- End piece of a hollow drive shaft in a robot's forearm. It carries a gear and runs in bearings, while a second, independent shaft turns inside it.
- Datum: shaft axis, z towards the middle of the forearm.
- Gear: bore 28 with a 5 mm keyway, z 29 to 44.
- Outer bearings: two of 45 x 68 x 12, from z 47 to 71.
- Inner bearings, which hold the inner shaft: two of 15 x 28 x 7, at z 50–57 and 81–88, kept in by a bore circlip.
- The inner shaft is 15 mm thick up to z 88 and 20 beyond z 96. It carries a circlip, DIN 471 15 x 1, at z 49 to 50, against the first inner bearing.
- Drive tube: 42 outside, 34 inside, starting at z 75.75. Its end has an internal involute spline, module 1, 36 teeth, and must slide on at assembly.
- Torque 17 N m at peak, 1,800 rpm, in grease.
- Each robot takes two: 1,600 a year.

One bar has to be shaft outside and bearing housing inside, so its walls are what I watch. The bore is 18 under the gear, which clears the 15 mm inner shaft and leaves 2 mm under the keyseat. It opens to 24 at z 46, to clear the inner shaft's circlip, and to 28.01 for the inner bearings, which slide in against a shoulder at z 50.

The thinnest ring lies at the bore circlip's groove: 33.4 outside, 29.4 inside. There 17 N m gives only 6 MPa in torsion. The key is pressed harder, at about 88 MPa. Tempered 42CrMo4 covers both and needs no hardening afterwards.

A collar of 51 parts the gear from the outer bearings, and a circlip at z 71 holds these. The spline has 0.02 of play and a pointed end, so that the tube finds it. A neck before it lets the hob run out.

The stub is turned, then the spline is hobbed and the keyseat milled. Gear and bearing seats are ground.

The model, in CadQuery:

```python
"""Tube stub."""

import math
import cadquery as cq

KEY_WIDTH, KEY_DEPTH = 5, 3  # width, depth in shaft
PRESS = 0.02
SLIDE = 0.01


def polar(r, angle):
    return r * math.cos(math.radians(angle)), r * math.sin(math.radians(angle))


MODULE, TEETH, SPLINE_Z0, SPLINE_Z1 = 1, 36, 92, 112
SPLINE_PLAY = 0.02
TUBE_SHOULDER = 75
STUB_CLIP = (71, 1.85, 42.5)
INNER_CLIP = (88, 1.3, 29.4)
TUBE_STUB_OUT = [(27, 29), (28 + PRESS, 29.5), (28 + PRESS, 44), (50, 44), (51, 44.5), (51, 47), (45.01, 47), (45.01, 74), (44, TUBE_SHOULDER),  # diameter, z
                 (38, TUBE_SHOULDER), (38, 108), (33.4, SPLINE_Z1), (33.4, 116), (30, 120)]
TUBE_STUB_IN = [(18, 29), (18, 46), (24, 46), (24, 50), (28 + SLIDE, 50), (28 + SLIDE, 92), (28.4, 93), (28.4, 119.5), (29, 120)]
TUBE_NECK = (TUBE_SHOULDER, SPLINE_Z0 - TUBE_SHOULDER, 33.4)
STUB_KEY = (36.5, 12)


def turn_diameters(outside, inside):
    """A turned blank from its outside and its bore, each a list of (diameter, z)."""
    profile = [(d / 2, z) for d, z in (*outside, *inside[::-1])]
    return cq.Workplane("XZ").polyline(profile).close().revolve(360, (0, 0, 0), (0, 1, 0))


PRESSURE_ANGLE = math.radians(20)


def flank(module, teeth, thinned, depth=(1.25, 1)):
    """One flank of an involute tooth, root to tip: (radius, half angle). depth: modules under and over the pitch circle."""
    pitch = module * teeth / 2
    base, root, tip = pitch * math.cos(PRESSURE_ANGLE), pitch - depth[0] * module, pitch + depth[1] * module

    def involute(r):
        a = math.acos(min(base / r, 1))
        return math.tan(a) - a

    half = (math.pi * module / 2 - thinned) / (2 * pitch) + involute(pitch)
    start = max(base, root)
    return [(r, half - involute(r)) for r in [root] * (root < base) + [start + (tip - start) * k / 4 for k in range(5)]]


def toothed(side, teeth):
    """The outline of a wheel with a tooth on +x."""
    return [polar(r, 360 * k / teeth + way * math.degrees(a)) for k in range(teeth) for way in (-1, 1) for r, a in side[::-way]]


def groove(table, outside=0.0):
    z, width, d = table
    plane = cq.Workplane("XY", origin=(0, 0, z))
    if outside:
        plane = plane.circle(outside / 2 + 1)
    return plane.circle(d / 2).extrude(width)


gaps = (
    cq.Workplane("XY", origin=(0, 0, SPLINE_Z0))
    .circle(MODULE * (TEETH + 4) / 2)
    .polyline(toothed(flank(MODULE, TEETH, SPLINE_PLAY), TEETH))
    .close()
    .extrude(SPLINE_Z1 - SPLINE_Z0)
)

# a round-ended keyseat on the +x side of the shaft
key_middle, key_length = STUB_KEY
key_seat = (
    cq.Workplane("YZ", origin=(28 / 2 - KEY_DEPTH, 0, key_middle))
    .slot2D(key_length + 0.2, KEY_WIDTH, 90)
    .extrude(KEY_DEPTH + 1)
)

stub = (
    turn_diameters(TUBE_STUB_OUT, TUBE_STUB_IN)
    .cut(groove(STUB_CLIP, 45))
    .cut(groove(INNER_CLIP))
    .cut(groove(TUBE_NECK, 38))
    .cut(gaps)
    .cut(key_seat)
)

result = stub
```
